- Hides the central wheel screw of a robotic lawn mower. A dealer must get it off with a screwdriver and fit it again by hand.
- It goes into a collar in the wheel cover: bore 32 mm, widening slightly outward. Measured outward from the wheel's middle plane, the collar runs from 13.5 to the cover's face at 26.
- Below lies a washer of 30 mm diameter with its face at 8.25. The screw head on it is 12 mm across and reaches 12.85.
- The machine's widest point, just ahead of the wheel, is at 36.
- Yearly need: 100,000.
- Outdoors in sun and mud, and visible, so its colour must last beside an ASA cover.

Fitting by hand and removal with a screwdriver point to a snap fit in one moulding. ASA matches the cover beside it and stands the sun.

The cap is a hollow cup, open below over the screw head. Six slots, 5 to 6.7 mm wide, divide its skirt into six fingers. Each ends in a barb that stands 0.5 mm outside the bore and catches behind the collar's edge at 13.5. The barb's holding face slopes at about 45°, so a firm pull lifts it over the edge without breaking it.

A finger is 1.5 mm thick and bends over 11.6 mm. Taken as a flat strip, its strain is 1.5 × 1.5 × 0.5 / 11.6² = 0.8%. Its curved section raises that, so repeated removal is to be tested.

The fingers end 0.1 mm above the washer, so a push on the cap lands there and not on the barbs. The top stands 0.8 mm proud of the cover, with a 4.4 mm notch in its edge for the screwdriver.

The model, in CadQuery:

```python
"""Wheel cap. Its fingers snap behind the cover's collar and stand on the wheel's washer. A screwdriver in the notch lifts them over their 45 degree ramps."""

import math
import cadquery as cq

DRAFT = math.tan(math.radians(1.5))
HUB_FACE = 7
COVER_FACE = 26
CAP_D = 32
CAP_CATCH, CAP_BARB, CAP_FINGERS = 13.5, 0.5, 6

r, top, foot = CAP_D / 2, COVER_FACE + 0.8, HUB_FACE + 1.35

cap = (
    cq.Workplane("XZ")
    .polyline([(0, top), (r - 1.4, top), (r - 0.2, top - 1.2), (r - 0.05, CAP_CATCH - 0.1), (r + CAP_BARB, CAP_CATCH - 0.7), (r - 0.6, foot), (r - 1.4, foot),
               (r - 1.65, top - 2), (0, top - 2)])
    .close()
    .revolve(360, (0, 0, 0), (0, 1, 0))
)

# Gaps between the fingers, narrowing upward
gap_height = (top - 2.4) - (foot - 1)
gap_inset = 2 * DRAFT * gap_height
gap = (
    cq.Workplane("XY", origin=(r - 0.7, 0, foot - 1))
    .rect(5.4, 6.8)
    .workplane(offset=gap_height)
    .rect(5.4 - 2 * gap_inset, 6.8 - 2 * gap_inset)
    .loft(ruled=True)
)
for k in range(CAP_FINGERS):
    cap = cap.cut(gap.rotate((0, 0, 0), (0, 0, 1), 360 * k / CAP_FINGERS))

# Screwdriver notch, widening upward
notch_height = 4
notch_flare = DRAFT * notch_height
notch = (
    cq.Workplane("XY", origin=(r + 0.45, 0, top - 3))
    .rect(3.1, 4.4)
    .workplane(offset=notch_height)
    .rect(3.1 + 2 * notch_flare, 4.4 + 2 * notch_flare)
    .loft(ruled=True)
)
cap = cap.cut(notch)

result = cap
```
